In a robot's wrist, a short shaft takes the tool drive from a mitre gear at one end to a spur gear at the other. Stations in mm from the point where the mitre gears' axes cross:

- Mitre gear: 20 teeth, module 2, teeth 8 long, bore 17, hub ends at 32, keyway 5 wide.
- Two ball bearings 17 × 30 × 7, at 38 to 45 and at 67 to 74. Their inner rings are pressed on, one from each end, and must hold the shaft endways.
- Spur gear: 24 teeth, module 2, bore 17.02, from 79 to 93, keyway 5 wide. It is pushed on by hand and must not creep off.
- Loose rings, 17 × 21, fill the gaps between gears and bearings: from 32 to 38, of which about 1 is a shim, and from 74 to 79.
- Free length: from 10 to 97.
- Torque 17 N m at peak, either way, at up to 2,430 rpm, in grease.
- Each wrist has two such shafts: 600 a year.

The gears and bearings all have 17 mm bores, so the shaft is 17 mm thick with a thicker middle. That middle, 20.5 mm across from 45 to 67, gives each bearing a shoulder. The bearings go on from either end and hold the shaft both ways.

It runs from 14 to 95.5 mm. Key seats for 5 × 14 mm keys lie under both gears, 3 mm deep. Taking only the 14 mm core there, 17 N m gives 16 × 17,000 / (π × 14³) = 32 MPa in shear. The mitre gear bends the shaft most: at their mean radius its teeth push with 17,000 / 17.2 = 990 N, 24.3 mm from the middle of the nearer bearing, which adds 32 × 990 × 24.3 / (π × 17³) = 50 MPa in bending. At the other end, the spur gear's tooth force of about 750 N, 16 mm from the middle of its bearing, gives 25 MPa. Shear and bending are both small for 42CrMo4, which I choose for hard-wearing seats and keyways.

A circlip groove at 93 mm keeps the spur gear on, and the loose ring behind the gear keeps it from sliding toward the bearing. I turn the shaft and grind the 17 mm ends a hundredth over size, which presses the bearings on and still lets the spur gear's bore of 17.02 mm slide.

The model, in CadQuery:

```python
"""Cross shaft."""

import cadquery as cq

SEAT_FIT = 0.01  # every ball bearing is C3 and is pressed on one ring only: k5 on the shaft, and it slides in H6
KEY_W, KEY_L = 5, 14  # DIN 6885 keys of the wrist drives
KEY_SEAT = 3
SHAFT_CLIP = {17: (16.2, 1.1)}  # DIN 471: groove, its width
WHEEL_W = 12
INNER_D = 17
BEARING = {"6903": (17, 30, 7)}
SPUR_Y = 80
CROSS_SHAFT_Y, CROSS_KEYS, CROSS_BEARINGS = (14, 95.5), (23.5, 86), (38, 67)


def journal(bearing):
    return BEARING[bearing][0] + SEAT_FIT


def turned(d, start, end, chamfer=0.5):
    """A cylinder along z with its edges broken."""
    return (
        cq.Workplane("XY", origin=(0, 0, start))
        .circle(d / 2)
        .extrude(end - start)
        .faces("<Z or >Z")
        .edges()
        .chamfer(chamfer)
    )


SPUR_END = SPUR_Y + WHEEL_W + 1

shaft = turned(journal("6903"), *CROSS_SHAFT_Y).union(
    turned(20.5, CROSS_BEARINGS[0] + BEARING["6903"][2], CROSS_BEARINGS[1])
)

groove_d, groove_w = SHAFT_CLIP[INNER_D]
groove = (
    cq.Workplane("XY", origin=(0, 0, SPUR_END))
    .circle((INNER_D + 1) / 2)
    .circle(groove_d / 2)
    .extrude(groove_w)
)
shaft = shaft.cut(groove)

# round-ended key seats on the +x side
key_seats = (
    cq.Workplane("YZ", origin=(INNER_D / 2 - KEY_SEAT, 0, 0))
    .pushPoints([(0, middle) for middle in CROSS_KEYS])
    .slot2D(KEY_L, KEY_W, 90)
    .extrude(4)
)
shaft = shaft.cut(key_seats)

result = shaft
```
